- Floor of a 3.4 kg model buggy; carries every unit and slides over stones, so no screw may stand below it.
- Datum: top face; x forward, y left, in mm.
- Front gearbox: on a plane rising 10° from x 122; M4 at 10 and 74 along it, y ±7.
- Rear gearbox: M4, x −196.5 and −132.5, y ±7.
- Steering posts: M4, x 113, y ±30.
- M3: centre drive x −16.5, 11.5, y ±9.5; braces x 46, 54, y 7.5 and x −57, −49, y −7.5; tank x 25, 75, y 29.5; pipe (68, 51.7); radio tray x −62.5, 72, y −30, −44; radio box x −112, −80, y −17.5; guards x −102, −22, 58, y ±59.5.
- Engine: M4, x −94, −62, y 11.7, 48.7; shifts 3 mm sideways.
- Starter wheel: needs an opening of at least 14 × 45 mm at (−30.5, 30).
- Landing: 960 N spread over 323 mm.
- 3,000 yearly.

The plate has to hold a landing and hide every screw head. I choose 3 mm 7075-T6: an M4 countersunk head is 2.5 mm deep and just fits.

Spread evenly, 960 N over 323 mm bends the plate with up to 39 N·m. Beside the starter opening, 16 × 49 mm, only 79 mm of width is left, with a section modulus of 118 mm³. That gives about 320 MPa, and about 350 MPa at the opening's front end, where two of the guards' screw holes weaken the same section. 6061 yields near 275 MPa and would bend; 7075 yields near 500 MPa.

The outline is laser cut, 128 mm wide in the middle and 60 mm at the ends. The nose is bent up by 10° round a 15 mm inside radius, five times the thickness, because hard 7075 cracks in a tight bend.

The engine's holes are slots that give 3 mm of shift. A countersunk head would centre itself and fight that, so these screws have flat heads in recesses 1.6 mm deep. The plate is anodised.

The model, in CadQuery:

```python
"""Chassis."""

from math import cos, radians, sin, sqrt, tan
import cadquery as cq

SIDES = (1, -1)
PLATE, CHASSIS_HALF = 3, 64
KICK, KICK_X, KICK_R, NOSE_HALF, NOSE_END = 10, 122, 15, 40, 80  # the raised nose gives all the caster
FRONT_ON_NOSE, DRIVE_H = 42, 26
CHASSIS_PLAN = [(-202, 30), (-142, 30), (-128, 54), (-112, CHASSIS_HALF), (72, CHASSIS_HALF), (106, NOSE_HALF)]
NOSE_PLAN = [(6, NOSE_HALF), (16, 30), (NOSE_END, 30)]
GUARD_X, GUARD_Y, GUARD_SCREWS = -22, 59.5, (-80, 0, 80)
BRACE_Y = 7.5
BRACE_FEET = {"front": (46, 54), "rear": (-57, -49)}
ENGINE_SHIFT, ENGINE_RECESS = 3, (9, 1.6)  # the engine slides sideways in slots, to set the gears' mesh
BELL_TEETH = 15
SPUR_TEETH = 46
JOINT = 33
PINION_JOINT = 45
FOOT_END = 28
BLOCK = (8, 60, 14)
BLOCK_SCREW_Y = 7
ARM = 84
POST_AT = (14, 9.5)
MESH, CRANK_DROP = (BELL_TEETH + SPUR_TEETH) / 2, 360 / SPUR_TEETH
CRANK_Y = MESH * cos(radians(CRANK_DROP))
ENGINE_X = -78
LUGS = (10.5, 18.5)
MOUNT_SCREW_X = 16
FLYWHEEL_X = -27.5
PIPE_STAY = (68, 51.7)
SERVO_Y = -37
TRAY_LEGS = [(x, SERVO_Y + s * 7) for x in (-62.5, 72) for s in SIDES]
BOX_AT = (-96, -33)
BOX_SCREWS = [(-16, 15.5), (16, 15.5)]
POST_X = 113
POST_Y = 30
TANK_AT = (50, 29.5)
TANK_SCREWS = (-25, 25)

NOSE = cq.Plane(
    origin=(KICK_X, 0, 0),
    xDir=(cos(radians(KICK)), 0, sin(radians(KICK))),
    normal=(-sin(radians(KICK)), 0, cos(radians(KICK))),
)
FRONT_JOINT = NOSE.toWorldCoords((FRONT_ON_NOSE - PINION_JOINT, 0, DRIVE_H))
CENTRE_X = FRONT_JOINT.x - sqrt(ARM**2 - (FRONT_JOINT.z - DRIVE_H) ** 2) - JOINT
REAR_X = CENTRE_X - JOINT - ARM - PINION_JOINT
BLOCK_SCREWS = [(a * (FOOT_END + BLOCK[0] / 2), b * BLOCK_SCREW_Y) for a in SIDES for b in SIDES]
NOSE_HOLES = [(FRONT_ON_NOSE + x, y, 4) for x, y in BLOCK_SCREWS]
DECK_HOLES = {  # countersunk from below: x, y, screw
    "rear": [(REAR_X + x, y, 4) for x, y in BLOCK_SCREWS],
    "centre": [(CENTRE_X + a * POST_AT[0], b * POST_AT[1], 3) for a in SIDES for b in SIDES],
    "braces": [(x, s * BRACE_Y, 3) for s, feet in zip(SIDES, BRACE_FEET.values()) for x in feet],
    "steering": [(POST_X, s * POST_Y, 4) for s in SIDES],
    "tank": [(TANK_AT[0] + x, TANK_AT[1], 3) for x in TANK_SCREWS],
    "pipe": [(*PIPE_STAY, 3)],
    "tray": [(x, y, 3) for x, y in TRAY_LEGS],
    "box": [(BOX_AT[0] + x, BOX_AT[1] + y, 3) for x, y in BOX_SCREWS],
    "guards": [(GUARD_X + x, s * GUARD_Y, 3) for x in GUARD_SCREWS for s in SIDES]}
ENGINE_SCREWS = [(ENGINE_X + a * MOUNT_SCREW_X, CRANK_Y + b * LUGS[1]) for a in SIDES for b in SIDES]
STARTER_SLOT = (FLYWHEEL_X - 3, CRANK_Y, 16, 49)
SINK = {3: 6.8, 4: 9}
UNDERSIDE = cq.Plane(origin=(0, 0, -PLATE), xDir=(1, 0, 0), normal=(0, 0, -1))  # its y runs along -Y


def both_sides(points):
    """Completes an outline that is symmetric about the x axis."""
    return points + [(x, -y) for x, y in reversed(points)]


def chassis_holes(body, holes):
    for x, y, size in holes:
        body = (
            body.copyWorkplane(cq.Workplane(UNDERSIDE))
            .pushPoints([(x, -y)])
            .cskHole(size + 0.2, SINK[size], 90, PLATE)
        )
    return body


lead = KICK_R * tan(radians(KICK / 2))
nose = (
    cq.Workplane("XY")
    .polyline(both_sides([(lead, NOSE_HALF), *NOSE_PLAN]))
    .close()
    .extrude(-PLATE)
    .edges("|Z")
    .filter(lambda e: e.Center().x > lead + 1)
    .fillet(5)
)
nose = chassis_holes(nose, NOSE_HOLES)

plate = (
    cq.Workplane("XY")
    .polyline(both_sides([*CHASSIS_PLAN, (KICK_X - lead, NOSE_HALF)]))
    .close()
    .extrude(-PLATE)
    .edges("|Z")
    .filter(lambda e: e.Center().x < KICK_X - lead - 1)
    .fillet(8)
)
starter_slot = (
    cq.Workplane("XY")
    .center(*STARTER_SLOT[:2])
    .rect(*STARTER_SLOT[2:])
    .extrude(-PLATE)
    .edges("|Z")
    .fillet(3)
)
engine_slots = (
    cq.Workplane("XY")
    .pushPoints(ENGINE_SCREWS)
    .slot2D(ENGINE_SHIFT + 4.2, 4.2, 90)
    .extrude(-PLATE)
)
engine_recesses = (
    cq.Workplane("XY", origin=(0, 0, -PLATE))
    .pushPoints(ENGINE_SCREWS)
    .slot2D(ENGINE_SHIFT + ENGINE_RECESS[0], ENGINE_RECESS[0], 90)
    .extrude(ENGINE_RECESS[1])
)
plate = plate.cut(starter_slot).cut(engine_slots).cut(engine_recesses)
plate = chassis_holes(plate, sum(DECK_HOLES.values(), []))

bend = (
    cq.Workplane("YZ", origin=(KICK_X - lead, 0, 0))
    .center(0, -PLATE / 2)
    .rect(2 * NOSE_HALF, PLATE)
    .revolve(KICK, (0, KICK_R + PLATE / 2, 0), (-1, KICK_R + PLATE / 2, 0))
)
raised_nose = nose.rotate((0, 0, 0), (0, 1, 0), -KICK).translate((KICK_X, 0, 0))

result = plate.union(bend).union(raised_nose)
```
